Each cylinder needs two identical end stops, one in each face of its piston, so 10,000 a year.

The groove in the face runs from 15.4 to 28 mm diameter and is 1.8 mm deep. Its outer wall is undercut by 0.5 mm over the deepest 1 mm. The stop meets a flat wall and must first touch it when the piston is still 1 mm away.

A landing brings up to 0.5 J, after which the air holds the piston there with up to 1,257 N. On the next stroke, air arriving outside the stop has to reach the piston's middle at once, or the push starts too weak.

It must snap in by hand and stay in. Temperature runs from -20 to 80 °C.

A polyurethane ring, 2.8 mm thick, fills the 1.8 mm groove's depth and stands 1 mm proud. Rubber-like material changes shape rather than volume, so it needs somewhere to go. The 16.4 mm inside leaves 0.5 mm to the groove's inner wall for it to bulge into. The outside, 27.9 mm, is close to the outer wall.

A 0.45 mm bead at the bottom snaps into the undercut. Its lower side slopes for easy entry and its upper side is square, to hold.

Eight notches, 2 mm wide and 0.8 mm deep, cross the striking face. Air passes through them while the ring is seated. About 308 mm² of contact remains, so holding at 1,257 N presses the ring with 4 MPa.

It is injection moulded. The mould parts at the bead, and the gate sits on the face that lies hidden in the piston, so its mark never meets the wall.

The model, in CadQuery:

```python
"""Buffer. Z = 0 on the floor of the piston's face groove"""

import math
import cadquery as cq

FACE_GROOVE_DEPTH = 1.8
BUFFER_PROUD = 1
BUFFER_H = FACE_GROOVE_DEPTH + BUFFER_PROUD
BUFFER_ID, BUFFER_OD = 16.4, 27.9  # room to bulge inward
BEAD, BEAD_H = 0.45, 0.95
NOTCH_COUNT, NOTCH_W, NOTCH_DEPTH = 8, 2, 0.8
LEAD_ANGLE = 30  # between the bead's sloping lower side and the axis
LEAD = math.tan(math.radians(LEAD_ANGLE))

inner, outer = BUFFER_ID / 2, BUFFER_OD / 2
buffer = (
    cq.Workplane("XZ")
    .polyline([
        (inner, 0), (outer, 0), (outer + BEAD, BEAD / LEAD), (outer + BEAD, BEAD_H), (outer, BEAD_H),
        (outer, BUFFER_H), (inner, BUFFER_H)])
    .close()
    .revolve(360, (0, 0), (0, 1))
)

# Notches let the air past the seated buffer
notches = (
    cq.Workplane("XY")
    .workplane(offset=BUFFER_H)
    .polarArray((inner + outer) / 2, 0, 360, NOTCH_COUNT)
    .rect(outer - inner + 1, NOTCH_W)
    .extrude(-NOTCH_DEPTH)
)

result = buffer.cut(notches)
```
